Each end of a robot's upper arm needs a housing that holds a joint module and joins it to the arm's tube. Millimetres; z = 0 at the module's output face, x from its axis towards the tube.

- Module: Ø117.6, z 1.2 to 76; end plate's back at z 81. Behind it a brake and encoders, Ø76, reach z 110, and a Ø100 circuit board lies at z 112. M5 threads on Ø98 at ±24, ±48, ±72 and ±96° from x; 4 mm dowels at ±60°, up to z 87.
- Tube: axis at z 63, shoulder at x 82, spigot Ø103.9 × 17.5. A 3 mm key pin lies 2.5 inside the shoulder, on the cap side. M3 threads, angles from the pin: ten 4.5 inside, every 36° from 18°; two 14 inside, at 0 and 180°.
- A rubber band, 8.8 wide and Ø113.2 outside, covers the ten.
- Cap: follows the plane z = 100.1 + 0.394x, on a foam gasket squeezed to 1 mm; its tail, 68 wide, drops to z 77 at the back.
- A 5 mm harness runs from cap to tube.
- Peak torque about the module's axis: 184 N m.
- 600 a year.

The piece is a hollow tee with ledges inside, so it is sand cast in A356 round one core and then milled. Cutting it from solid would waste most of the block.

The bore is Ø118, an easy 0.2 mm a side for a painted module; the dowels do the locating. Two ledges, 7 mm thick under the screw heads (z 81 to 88), take the eight screws. At peak each carries 184 / (0.049 × 8) = 470 N. A 28 mm gap between the ledges lets the harness through.

The neck is bored Ø104 and 19 deep for the spigot, with 0.05 mm a side for epoxy. The joint sees 184,000 / (π × 52² × 17.5) = 1.2 MPa; countersunk screws back it up. A notch takes the key pin. The neck's Ø110.6 seat sinks the band between shoulders.

The rear edge slants at 21.5° to follow the cap, 1.1 mm below it to leave room for the gasket. At the back the jaws stand 36 mm apart, and the gap widens at the top for the cap's tail.

CAD program (build123d, mm):

```python
"""Arm jaw."""

import math
from bisect import bisect
from itertools import accumulate
from types import SimpleNamespace as Sizes
from build123d import *

UPPER_ARM = 425
BOND = 0.02
LEAD = 0.5
STOCK = 1.5  # on cast faces that are machined
MELT_RADIUS = 0.5  # in the inside corners of moulded pieces
SINK = 0.2  # countersunk heads lie so deep
CLEAR = {2: 2.4, 2.5: 2.9, 3: 3.4, 4: 4.5, 5: 5.5, 8: 9}
SUNK_HEAD = 2.24  # times the thread, ISO 10642


def spaced(count, first=0.0):
    return [first + 360 * k / count for k in range(count)]


def circle(r, angles, d, length=0, deep=0):
    """A ring of screws or pins: its radius, their angles, diameter and length, and how deep their holes are tapped or reamed."""
    return Sizes(r=r, angles=angles, d=d, length=length, deep=deep)


FRONT = 1.2  # housing and jaws end so far short of the output face
SLANT = 21.5  # of the jaws' edge against the cap
GASKET = Sizes(thick=1.5, squeezed=1, wide=2.4, inset=0.2, half_span=140, tail_span=35)  # soft foam against dust
TIE = Sizes(wide=1.8, thick=0.8, head=2.5, hole=2.2, room=5)  # holds the harness on the board, in front of its plugs
BOARD = 1.6
KEY_PIN = Sizes(d=3, z=-2.5, notch=3.05, deep=4.5)  # clocks a neck on its spigot
TUBE_BOSS = Sizes(wall=5, high=5, stop=0.8, screw_z=-2.5, access=4)  # in an output flange: two set screws hold the cable tube there
ENCODERS = Sizes(motor_ring=0.7, ceiling=4.2, bearing=4.6, floor=6.5, output_ring=7, wide=3, web=1, room=1, boss=1.8)
BEND = 3.2  # a cable's bend radius, times its diameter
LARGE = Sizes(
    name="Large", r=59, length=76, top=135, centre=63, neck=80,
    belly=[(0, 61.3), (28, 63.3), (55, 64), (80, 63.2), (100, 61.5), (124, 58.3)],  # z, radius of the jaws
    edge=99, slot=18, corners=(12, 10),  # the jaws' edge over the axis, half the gap between them, their corner radii
    band_r=57, band_w=10.5, seat_r=55.5,
    skirt=[(58.7, 77), (57.8, 100), (55.3, 127)], rim_r=46.5, wall=2.2, tail=-48,
    disc=Sizes(r=29.8, seat=130.6, crown=133.6, skirt_r=25.6, tongue=5, notch=None),
    # From here on the inside
    throat=[(57.3, 85), (53.5, 125)], ledge=(81, 88), ledge_r=43, ledge_from=-15, ledge_gap=14, spot=9.5,
    spigot_r=50, overlap=4, dish_r=43, web=6, pilot=2, pilot_r=32, tube_r=10, tube_bore=9, tube_bearing=(20, 27, 4),
    gear_r=55, gear=(16, 38), spline_r=42.5, flex_r=31, race_r=44.5, roller=3, cam=(8.5, 22),  # hat-type reducer, size 25
    gear_ring=(90, 1.8), spline_ring=(66, 1.3), seal=(30, 40, 4), nose_seal=(20, 28, 4),
    bearing=(30, 42, 7), bearings=(43.5, 73.5), lip_r=19, shoulder_r=16.9, washer=(36, 41.5, 0.4, 3),
    bore_r=12, nose_r=14, flat=13.5, rotor_seat=18, collar_r=20,
    stator_r=44, stator=(50.5, 70.5), stack=20, windings=(46.5, 74.5), relief_r=42.5, rotor_r=30, rotor=(54, 71), magnets=(50, 71), shield_r=55.5, shield_boss=25,
    brake_r=36, brake=(83, 99), disc_r=26.5, hub=(16.5, 18), ring_r=(16, 20), board=112, post=12, board_r=50, board_hole=14, pad=(12, 24),
    lead_r=39.5, lead=4, lead_slot=12, harness=5, motor_plug=(9, 16, 7), motor_pins=(4, 1.8), plug_x=46.5,
    neck_screws=circle(55.5, spaced(12, 15), 4, 12), neck_z=-4.7, key_length=10, set_angles=(56, 146), flange_screws=circle(38.5, spaced(16), 4, 12, 8),
    gear_screws=circle(51, spaced(12, 15), 4, 30, 9.5), shield_screws=circle(49, spaced(3), 3, 10, 6.5),
    jaw_screws=circle(49, [-96, -72, -48, -24, 24, 48, 72, 96], 5, 20, 9.5), dowels=circle(49, [-60, 60], 4, 20, 9),
    brake_screws=circle(31, spaced(3, 60), 3, 30, 7),
    grams=Sizes(flexspline=640, spline=440, cam=160, stator=460, rotor=250, brake=290, disc=10, hub=35, rings=(6, 11), tube_bearing=(2, 4)),
    rated=126, peak=184, motor="88 x 20, 48 V, 0.11 N m/A, 1.7 N m rated, 4.5 N m peak", size=25, holds=2,
)
SMALL = Sizes(
    name="Small", r=40, length=55, top=97, centre=40, neck=55,
    belly=[(0, 41.8), (18, 42.7), (35, 43), (55, 42.8), (86, 42)],
    edge=70, slot=11.5, corners=(9, 9),
    band_r=38, band_w=8, seat_r=37,
    skirt=[(39.7, 56), (39.4, 72), (38.9, 90)], rim_r=32, wall=2, tail=-32,
    # From here on the cap's end and the inside
    disc=Sizes(r=23.8, seat=96, crown=98.2, skirt_r=13, tongue=2.8, notch=(0.8, 5)),
    throat=[(38.4, 55), (37.3, 58), (37.3, 90)], ledge=(58.5, 63.5), ledge_r=27.5, ledge_from=-7, ledge_gap=8, spot=8,
    spigot_r=32, overlap=2.5, dish_r=26, web=4, pilot=1.5, pilot_r=17.6, tube_r=6, tube_bore=5, tube_bearing=(12, 18, 4),
    gear_r=35, gear=(11, 27.5), spline_r=25, flex_r=17.3, race_r=26, roller=2, cam=(6, 16),  # hat-type reducer, size 14
    gear_ring=(52, 1.5), spline_ring=(37, 1), seal=(17, 23, 3), nose_seal=(12, 16, 3),
    bearing=(17, 26, 5), bearings=(31.5, 51.5), lip_r=11, shoulder_r=9.9, washer=(21.5, 25.5, 0.25, 2.2),
    bore_r=6.5, nose_r=8, flat=7.5, rotor_seat=11, collar_r=12,
    stator_r=25, stator=(37, 52.7), stack=8, windings=(37, 52.7), relief_r=25.3, rotor_r=15, rotor=(39.5, 50), magnets=(39.5, 50), shield_pilot=(28, 53), shield_r=37, shield_boss=15,
    brake_r=21, brake=(59, 71), disc_r=14, hub=(9.3, 10.3), ring_r=(9, 13), board=82.5, post=8, board_r=35, board_hole=9, pad=(7, 10),
    lead_r=23.2, lead=2.5, lead_slot=8, harness=4, motor_plug=(7, 13, 5), motor_pins=(3, 1.1), plug_x=31,
    neck_screws=circle(37, spaced(8, 22.5), 3, 10), neck_z=-3.6, key_length=8, set_angles=(45, 135), flange_screws=circle(22, spaced(8, 22.5), 3, 10, 7),
    gear_screws=circle(32, spaced(8, 22.5), 3, 25, 9.5), shield_screws=circle(32.5, spaced(3), 3, 10, 8),
    jaw_screws=circle(32.5, [-90, -40, 40, 90], 4, 16, 9), dowels=circle(32.5, [-65, 65], 3, 14, 6),
    brake_screws=circle(17.5, spaced(3, 60), 2.5, 20, 4.3),
    grams=Sizes(flexspline=210, spline=125, cam=40, stator=66, rotor=20, brake=80, disc=2, hub=9, rings=(2, 5), tube_bearing=(1, 2)),
    rated=13, peak=33, motor="50 x 8, 48 V, 0.09 N m/A, 0.3 N m rated, 0.9 N m peak", size=14, holds=0.3,
)
for j in (LARGE, SMALL):
    j.post_r = j.brake_screws.r
    j.rim_of_flange = j.gear_r - 0.4  # a neck reaches into the housing's mouth as far as this rim, which keeps its screws over two diameters from its end
    j.spigot = j.band_w + 0.5
    j.floor = j.board + BOARD + j.post  # the cap's underside, where it sits on the posts
    j.rings = (j.brake[1] + ENCODERS.motor_ring, j.brake[1] + ENCODERS.output_ring)
    j.tie_r = BEND * j.harness + TIE.room / 2  # just past the harness's bend
    j.nose = j.cam[0] + j.nose_seal[2] + LEAD  # the motor shaft's front end
    j.brake_seat = j.brake[0] - j.brake_screws.deep + j.brake_screws.length  # of the screws through encoder carrier and brake
    j.set_screws = circle(j.tube_r + TUBE_BOSS.wall, j.set_angles, 3, 5)
    j.key_pin = circle(j.gear_r - 0.5, [0], KEY_PIN.d, j.key_length)
LARGE.shield_pilot = (LARGE.stator_r + BOND, LARGE.bearings[1])  # a large end shield is centred in the stator's own bore
CAP_FLOOR = 2  # under the cap screws
TRIM = Sizes(r=37.3, inner_r=30)  # the ring in a large cap
LARGE.recess = [(TRIM.r + 0.3, LARGE.top), (TRIM.r, LARGE.floor + CAP_FLOOR)]
SMALL.recess = [(SMALL.disc.r + 0.25, SMALL.top), (SMALL.disc.r + 0.2, SMALL.disc.seat - GASKET.squeezed), (21.2, SMALL.disc.seat - GASKET.squeezed), (21, SMALL.floor + CAP_FLOOR)]
LARGE.disc_gasket, SMALL.disc_gasket = (TRIM.r - MELT_RADIUS, LARGE.recess[1][1]), (SMALL.disc.r, SMALL.recess[1][1])  # outer radius, z
AROUND = 32  # points round a lofted section
ARM_BRANCH = Sizes(x=73, r=56.7, flare=0.15, land=(66, 63.4, 63), swell=6, hollow=[(63.5, 50.5), (59, 53.6), (20, 57.5)], shelf=62)
ARM = Sizes(end=82, band_r=56.6, seat_r=55.3, spigot_r=52, spigot=17.5, dish_r=46.5, wall=4,
            waist=[(0, 56.6), (40, 52.7), (85, 49.7), (130.5, 49)])  # from an end of the tube, radius
ARM.length = UPPER_ARM - 2 * ARM.end
ARM.screws = circle(ARM.seat_r, spaced(10, 18), 3, 8)  # under the band
ARM.screws_z = -4.5
ARM.key_pin = circle(55, [0], KEY_PIN.d, 8)  # sets shoulder and elbow parallel while the seam's epoxy cures
ARM.pins = circle(58.6, spaced(2), 3, 10)  # the screws in view beside the band
ARM.pins_z, ARM.pins_sink = -14, 1.5
ABOVE = (Align.CENTER, Align.CENTER, Align.MIN)
BELOW = (Align.CENTER, Align.CENTER, Align.MAX)
FAR = 200  # longer than any cut


def chamfered(corners):
    """An outline of (r, z) corners; a third number chamfers that corner."""
    points = []
    for k, (r, z, *size) in enumerate(corners):
        for other in (corners[k - 1], corners[(k + 1) % len(corners)]) if size else ():
            far = math.dist((r, z), other[:2])
            points.append((r + (other[0] - r) * size[0] / far, z + (other[1] - z) * size[0] / far))
        if not size:
            points.append((r, z))
    return points


def section(corners):
    """The half section of a round piece, to revolve about Z."""
    return Plane.XZ * Face(Wire.make_polygon(chamfered(corners)))


def polar(r, angle, z=0.0):
    return Vector(r * math.cos(math.radians(angle)), r * math.sin(math.radians(angle)), z)


def axial(ring, z, down=False):
    """Places on a hole circle in a face that looks up, or down."""
    return [Pos(polar(ring.r, a, z)) * Rot(180 * down, 0, 0) for a in ring.angles]


def radial(ring, z, under=0.0):
    """Places round a cylinder, looking outward."""
    return [Rot(0, 0, a) * Pos(ring.r - under, 0, z) * Rot(0, 90, 0) for a in ring.angles]


def bored(places, d, deep):
    with Locations(*places):
        Cylinder(d / 2, deep, align=BELOW, mode=Mode.SUBTRACT)


def sink_d(d, sink=SINK):
    return SUNK_HEAD * d + 2 * sink


def countersunk(places, d, deep, sink=SINK):
    """The cone runs on above the face, which may slope."""
    mouth, over = sink_d(d, sink) / 2, 0.7 * sink
    with Locations(*places):
        add(Solid.revolve(section([(0, over), (mouth + over, over), (CLEAR[d] / 2, CLEAR[d] / 2 - mouth), (CLEAR[d] / 2, -deep), (0, -deep)]), 360, Axis.Z), mode=Mode.SUBTRACT)


def through(rows, at):
    """The value at a place on a smooth curve through rows (place, value); straight beyond their ends."""
    k = min(max(bisect(rows, (at,)) - 1, 0), len(rows) - 2)

    def slope(i):
        m = min(max(i, 1), len(rows) - 2)
        (x0, a), (x1, b), (x2, c) = rows[m - 1:m + 2]
        p, q = (b - a) / (x1 - x0), (c - b) / (x2 - x1)
        return p + (q - p) * (2 * rows[i][0] - x0 - x1) / (x2 - x0)

    (x0, a), (x1, b) = rows[k:k + 2]
    t, h = (at - x0) / (x1 - x0), x1 - x0
    if not 0 <= t <= 1:
        return a + slope(k) * (at - x0) if t < 0 else b + slope(k + 1) * (at - x1)
    return (1 + 2 * t) * (1 - t) ** 2 * a + t * (1 - t) ** 2 * h * slope(k) + t * t * (3 - 2 * t) * b + t * t * (t - 1) * h * slope(k + 1)


def crossing(f, low, high):
    """Where the rising function f passes zero."""
    for _ in range(22):
        middle = (low + high) / 2
        low, high = (middle, high) if f(middle) < 0 else (low, middle)
    return low


def lofted(sections, *tip):
    wires = [Wire([Edge.make_spline(list(s), periodic=True, parameters=list(range(len(s) + 1)))]) for s in sections]
    return Solid.make_loft(wires + [Vertex(*point) for point in tip])


def meridian(j, branch, turn):
    """One line of a tee's skin, at an angle round its branch: a blend from the branch to the barrel, then round the barrel to its back.
    Points are x + i times the distance from the branch's axis, closer together in the blend."""
    side, up = math.sin(turn), math.cos(turn)

    def outside(point):
        z = j.centre + point.imag * up
        past_end = max(-z, z - j.belly[-1][0], 0) / (0.7 * j.r)
        return (point.real ** 2 + (point.imag * side) ** 2) / through(j.belly, z) ** 2 + past_end ** 3 - 1

    def barrel(angle):
        ray = complex(math.cos(angle), math.sin(angle))
        return ray * crossing(lambda far: outside(ray * far), 0, 2.2 * j.r)

    reach = 1 / math.hypot(side / branch.land[1], up / branch.land[0 if up > 0 else 2]) + branch.swell * (2 * side * up) ** 2
    landing = crossing(lambda angle: barrel(angle).imag - reach, 0, math.pi / 2)
    p, q = complex(branch.x, branch.r), barrel(landing)
    u, v = (way / abs(way) * 0.38 * abs(q - p) for way in (complex(-1, branch.flare), barrel(landing + 0.01) - q))
    line = [(1 - t) ** 3 * p + 3 * t * (1 - t) ** 2 * (p + u) + 3 * t * t * (1 - t) * (q - v) + t ** 3 * q for t in (k / 16 for k in range(16))]
    line += [barrel(landing + (math.pi - landing) * k / 40) for k in range(41)]
    run = [0, *accumulate(abs(b - a) for a, b in zip(line, line[1:]))]
    close = min(1, (run[16] / run[-1] / 0.36) ** 1.1)
    steps = [0, *accumulate(close + (1 - close) * math.sin(min(k / 18, 1) * math.pi / 2) ** 4 for k in range(28))]
    points = [through(list(zip(run, line)), run[-1] * step / steps[-1]) for step in steps[:-1]]
    return [(point.real, point.imag * side, j.centre + point.imag * up) for point in points]


def tee(j, branch):
    """A barrel about Z and a branch along X in one smooth skin; the barrel's round ends are cut off afterwards."""
    lines = [meridian(j, branch, math.radians(a)) for a in spaced(AROUND)]
    return lofted(zip(*lines), (-through(j.belly, j.centre), 0, j.centre))


def slant(j, lift=0.0):
    """The plane of the jaws' edge."""
    return Plane((0, 0, j.edge + lift), x_dir=polar(1, 0).rotate(Axis.Y, -SLANT), z_dir=Vector(0, 0, 1).rotate(Axis.Y, -SLANT))


def branch_end(j, x):
    """The end of a branch, looking out of it."""
    return Plane((x, 0, j.centre), x_dir=(0, 0, 1), z_dir=(1, 0, 0))


def jaw_room(j, branch):
    """The cored hollow of a tee, with the two ledges that the module is screwed to."""
    mouth, inner = branch.hollow[0][0], branch.hollow[-1][1]
    low_r, (high_r, high) = j.throat[0][0], j.throat[-1]
    with BuildPart() as ledges:
        with BuildSketch(Plane.XY.offset(j.ledge[0] - STOCK)):
            with Locations((j.ledge_from, 0)):
                Rectangle(branch.shelf - j.ledge_from, FAR, align=(Align.MIN, Align.CENTER))
            Circle(j.ledge_r, mode=Mode.SUBTRACT)
            Rectangle(FAR, 2 * j.ledge_gap, mode=Mode.SUBTRACT)
        extrude(amount=j.ledge[1] - j.ledge[0] + STOCK + 1)
    with BuildPart() as room:
        revolve(section([(0, -j.r), (low_r, -j.r), *j.throat, (high_r, high + j.r), (0, high + j.r)]), Axis.Z)
        revolve(branch_end(j, 0) * section([(0, 0), (0, mouth), *[(r, x) for x, r in branch.hollow], (inner, 0)]), Axis((0, 0, j.centre), (1, 0, 0)))
        add(ledges.part, mode=Mode.SUBTRACT)
    return room.part


def slot_outline(j):
    """One side of the gap between the jaws, seen from the back: (y, z, corner radius)."""
    top = j.edge - j.r * math.tan(math.radians(SLANT)) - 3.3
    run_out = 0.3 * j.r
    return [(j.slot + run_out, FRONT + 3 - run_out * 0.4, 0), (j.slot, FRONT + 3, j.corners[0]), (j.slot, top, j.corners[1]), (j.slot + run_out, top + run_out * 0.6, 0)]


def cut_jaws(j, branch):
    """Opens a tee into a pair of jaws for a module: hollow, rim, slanted edge, bore, gap, and the holes in the ledges."""
    add(jaw_room(j, branch), mode=Mode.SUBTRACT)
    with Locations((0, 0, FRONT)):
        Box(2.6 * j.r, FAR, FAR, align=BELOW, mode=Mode.SUBTRACT)
    with Locations(slant(j).location):
        Box(FAR, FAR, FAR, align=ABOVE, mode=Mode.SUBTRACT)
    revolve(section([(0, 0), (j.r + LEAD + FRONT, 0), (j.r, FRONT + LEAD), (j.r, j.ledge[0]), (0, j.ledge[0])]), Axis.Z, mode=Mode.SUBTRACT)
    side = slot_outline(j)
    corners = side + [(-y, z, r) for y, z, r in reversed(side)]
    gap = Face(Wire.make_polygon([c[:2] for c in corners]))
    for y, z, r in corners:
        gap = gap.fillet_2d(r, [gap.vertices().sort_by_distance((y, z, 0))[0]]) if r else gap
    extrude(Plane.YZ.offset(-0.55 * j.r) * gap, j.r, dir=(-1, 0, 0), mode=Mode.SUBTRACT)
    bored(axial(j.jaw_screws, j.ledge[1] + 3), j.spot, 3)
    bored(axial(j.jaw_screws, j.ledge[1]), CLEAR[j.jaw_screws.d], j.ledge[1] - j.ledge[0])
    bored(axial(j.dowels, j.ledge[1] + 3), j.dowels.d + 0.03, j.ledge[1] - j.ledge[0] + 3)


def cut_notch(end, bore_r, overlap=0.0):
    """For a key pin."""
    with Locations(end.location * Pos(bore_r, 0, overlap)):
        Box(12, KEY_PIN.notch, KEY_PIN.deep + overlap, align=BELOW, mode=Mode.SUBTRACT)


ARM_NECK = Sizes(seat_r=ARM.seat_r, wide=ARM.end - ARM_BRANCH.x, lip_r=ARM.seat_r, overlap=0, bore_r=ARM.spigot_r, deep=ARM.spigot + 1.5)


def add_neck(end, n):
    axis, lip = Axis(end.origin, end.z_dir), [(n.lip_r, 0), (n.lip_r, n.overlap)] if n.overlap else []
    revolve(end * section([(0, -n.wide - 1), (n.seat_r, -n.wide - 1), (n.seat_r, 0), *lip, (0, n.overlap)]), axis)
    revolve(end * section([(0, -n.deep), (n.bore_r, -n.deep), (n.bore_r, n.overlap - LEAD), (n.bore_r + LEAD, n.overlap), (0, n.overlap)]), axis, mode=Mode.SUBTRACT)


end = branch_end(LARGE, ARM.end)
with BuildPart() as jaw:
    add(tee(LARGE, ARM_BRANCH))
    add_neck(end, ARM_NECK)
    cut_jaws(LARGE, ARM_BRANCH)
    cut_notch(end, ARM.spigot_r)
    countersunk([end.location * p for p in radial(ARM.screws, ARM.screws_z)], ARM.screws.d, 5)
    countersunk([end.location * p for p in radial(ARM.pins, ARM.pins_z)], ARM.pins.d, 8, ARM.pins_sink)

result = jaw.part
```
